Layers of trays and cartons, 800 mm wide and up to 250 kg, travel along a roller conveyor. One rail on this side keeps them in the lane.

- It runs the conveyor's full 2,237 mm.
- It sits on the side frame's top lip, 4 mm thick and 24 mm above the rollers' top.
- The lip has five 6.6 mm holes, 14 mm in from the frame's outer face: one at mid-length, the others 525 and 1,050 mm either side.
- The rail may reach at most 28 mm in from that outer face, or the lane gets too tight.
- A skewed layer may push sideways with 740 N anywhere.
- Cartons slide along it, so nothing may snag them.
- M6 screws from above, nuts under the lip.

We need 40 a year, for a dry hall.

Along its length a round bar has no edge to catch a carton, and it needs only sawing, drilling and a chamfer at each end. Sawn square, the end at the inlet would meet arriving cartons with a sharp edge. So both ends have a 5 mm chamfer at 45°, filed smooth before the rail is painted, and either end can lie at the inlet. The lip under the rail ends flush with it and reaches 26 mm in, 4.5 mm further than the rail's chamfered end, so it would catch the cartons instead. I'm asking the side frame's designer to cut the lip's corner at the inlet back by 5 mm at 45° too; it then stays 0.5 mm short of the rail there, as it does along the rest. I take 25 mm bright S235 bar, cut to 2,237 mm and painted.

Centred on the lip's holes, it reaches 14 + 12.5 = 26.5 mm in from the frame's outer face, inside the 28 mm limit. Halfway between two screws, 740 N over 525 mm, taken as simply supported, gives 97 Nm. On a 25 mm bar that is 63 MPa, well below yield.

Five 6.6 mm holes go straight down through the bar. A sideways push bends it about the vertical, so the holes lie near the neutral axis and cost little strength. Each has an 11 mm counterbore, 7 mm deep, so the 6 mm high screw head lies below the crown and can't snag a passing tray. An M6 × 30 screw then passes 18 mm of bar and 4 mm of lip, and still fills its nut.

The part in build123d (millimetres):

```python
"""Guide rail. It lies along z, from one end at z = 0, with its axis at x = y = 0; +Y is up."""

from collections import namedtuple
from build123d import *

BED_X = (-1085, 1152)
BED_L = BED_X[1] - BED_X[0]
THREAD = {3: (0.5, 3.4, 5.5, 2.5), 4: (0.7, 4.5, 7, 3), 5: (0.8, 5.5, 8.5, 4), 6: (1, 6.6, 10, 5), 8: (1.25, 9, 13, 6), 10: (1.5, 11, 16, 8),
          12: (1.75, 13.5, 18, 10), 16: (2, 17.5, 24, 14), 20: (2.5, 22, 30, 17), 24: (3, 26, 36, 19)}
CUT = Mode.SUBTRACT
FACING = {"+Z": Rot(0, 0, 0), "-Z": Rot(180, 0, 0), "+Y": Rot(-90, 0, 0), "-Y": Rot(90, 0, 0), "+X": Rot(0, 90, 0), "-X": Rot(0, -90, 0)}
Holes = namedtuple("Holes", "places d depth kind through pitch sink", defaults=("drill", True, 0, None))


def at(x=0, y=0, z=0, way="+Z"):
    """A place whose own z axis points that way."""
    return Pos(x, y, z) * FACING[way]


def raised(places, height):
    return [p * Pos(0, 0, height) for p in places]


def clear(places, screw, depth, sink=None):
    """Clearance holes; sink is a counterbore (diameter, depth) or a countersink (diameter,)."""
    return Holes(places, THREAD[screw][1], depth, sink=sink)


def outline(points):
    """A polygon; a third number rounds that corner."""
    turn = sum(a[0] * b[1] - a[1] * b[0] for a, b in zip(points, points[1:] + points[:1]))
    with BuildSketch() as sketch:
        Polygon(*[p[:2] for p in (points if turn > 0 else points[::-1])], align=None)
        for x, y, radius in (p for p in points if len(p) > 2):
            fillet(sketch.vertices().sort_by_distance((x, y, 0))[0], radius)
    return sketch.sketch


def turned(points, place=Pos(), mode=Mode.ADD):
    """Revolves a half section (radius, height) about the z axis of place."""
    revolve(place * Rot(90, 0, 0) * outline(points), Axis.Z.located(place), mode=mode)


def disc(d, z0, z1, *places, mode=Mode.ADD):
    with Locations(raised(places or [Pos()], (z0 + z1) / 2)):
        Cylinder(d / 2, abs(z1 - z0), mode=mode)


def drill(*sets):
    for h in sets:
        if h.kind == "ream" and not h.through:  # it ends in the drill's point
            for place in h.places:
                turned([(0, 1), (h.d / 2, 1), (h.d / 2, -h.depth), (0, -h.depth - 0.3 * h.d)], place, CUT)
            continue
        disc(h.d, -h.depth - h.through, 1, *h.places, mode=CUT)
        if h.kind == "tap" and not h.through:
            disc(round(h.d - h.pitch + 0.01, 1), -h.depth - 3 * h.pitch, 0, *h.places, mode=CUT)
        if h.sink and len(h.sink) == 2:
            disc(h.sink[0], -h.sink[1], 1, *h.places, mode=CUT)
        elif h.sink:
            with Locations(h.places):
                Cone(h.d / 2, h.sink[0] / 2, (h.sink[0] - h.d) / 2, align=(Align.CENTER, Align.CENTER, Align.MAX), mode=CUT)


def round_bar(d, length, *holes):
    with BuildPart() as part:
        disc(d, 0, length)
        drill(*holes)
    return part.part


GUIDE_SCREWS = range(-1050, 1051, 525)
GUIDE_CHAMFER = 5  # at both ends, so that arriving cartons meet no sharp edge
GUIDE_RAIL = (25, BED_L, clear([at(0, 12.5, BED_L / 2 + x, "+Y") for x in GUIDE_SCREWS], 6, 25, (11, 7)))

with BuildPart() as part:
    add(round_bar(*GUIDE_RAIL))
    for end in (0, -1):
        chamfer(part.faces().sort_by(Axis.Z)[end].edges(), GUIDE_CHAMFER)

result = part.part
```
